- Top member of a carrier's track beam. It carries the strip on which the rubber track's upper run slides.
- Datum: the strip's front end, at the height of the track's inner face.
- Strip: 940 long, 30 wide, 12 thick, held by M5 screws at x = 30, 250, 470, 690 and 910.
- The track's guide horns hang down in two rows, 34 mm apart, to 32 mm below the datum.
- Two sloping 6 mm roof plates are welded to the sides, their middles 46 mm below the datum. Cross webs are welded underneath and will be cut to suit.
- Two wheels turn in the same lane, their axes 168 mm below the datum: an idler of 168 mm radius, which comes back to x = −163 while a track is changed, and a sprocket of 191 mm radius at x = 1,160.
- The beam bends with 5.2 kNm on kerbs; its walls' lower edges lie 220 mm under this member's middle.
- Two a machine, 300 a year.

Everything above the roof plates has to pass between the horns. A width of 30 mm matches the strip and leaves 2 mm to each row.

Sawn box tube, 30 x 50 x 5 mm in S355, gives a flat 10 mm wide under the strip's middle, between corners of 10 mm radius, and straight sides for the roof plates. Its 50 mm height runs from the strip's underside to 62 mm below the datum. The roof plates then meet it in its lower half, below the horns' tips. The strip overhangs the flat by 10 mm on each side. The track weighs 13.4 kg a metre, or 0.13 N/mm; if all of that lay on one edge, it would bend the 12 mm thick strip with 0.13 x 10 / (12² / 6) = 0.05 MPa, which is very little for HDPE.

If the tube alone took the top of the beam's bending, it would carry 5.2 kNm / 0.22 m = 24 kN, or 37 MPa on 636 mm².

It is 980 mm long and reaches 20 mm past the strip at each end. That leaves 13 mm to the idler when the wheel is pushed right back to change a track. Five M5 threads in the 5 mm top wall take the strip's screws, so a worn strip is changed without touching the beam.

The model, in CadQuery:

```python
"""Ridge tube. The origin lies at x = 440 from the brief's datum and 37 below it, in the middle of the tube's section."""

import cadquery as cq

RIDGE_W, RIDGE_H, RIDGE_WALL, RIDGE_ENDS = 30, 50, 5, (-460, 520)
STRIP_ENDS = (-440, 500)
STRIP_SCREWS = [STRIP_ENDS[0] + 30 + 220 * k for k in range(5)]


def rounded_bar(w, h, r):
    """A bar of rounded rectangular section between the ends of the ridge."""
    return (
        cq.Workplane("YZ", origin=(RIDGE_ENDS[0], 0, 0))
        .rect(w, h)
        .extrude(RIDGE_ENDS[1] - RIDGE_ENDS[0])
        .edges("|X")
        .fillet(r)
    )


def square_tube(w, h, wall):
    return rounded_bar(w, h, 2 * wall).cut(rounded_bar(w - 2 * wall, h - 2 * wall, wall))


screw_holes = (
    cq.Workplane("XY", origin=(0, 0, RIDGE_H / 2))
    .pushPoints([(x, 0) for x in STRIP_SCREWS])
    .circle(5 / 2)
    .extrude(-(RIDGE_WALL + 1))
)

tube = square_tube(RIDGE_W, RIDGE_H, RIDGE_WALL).cut(screw_holes)

result = tube
```
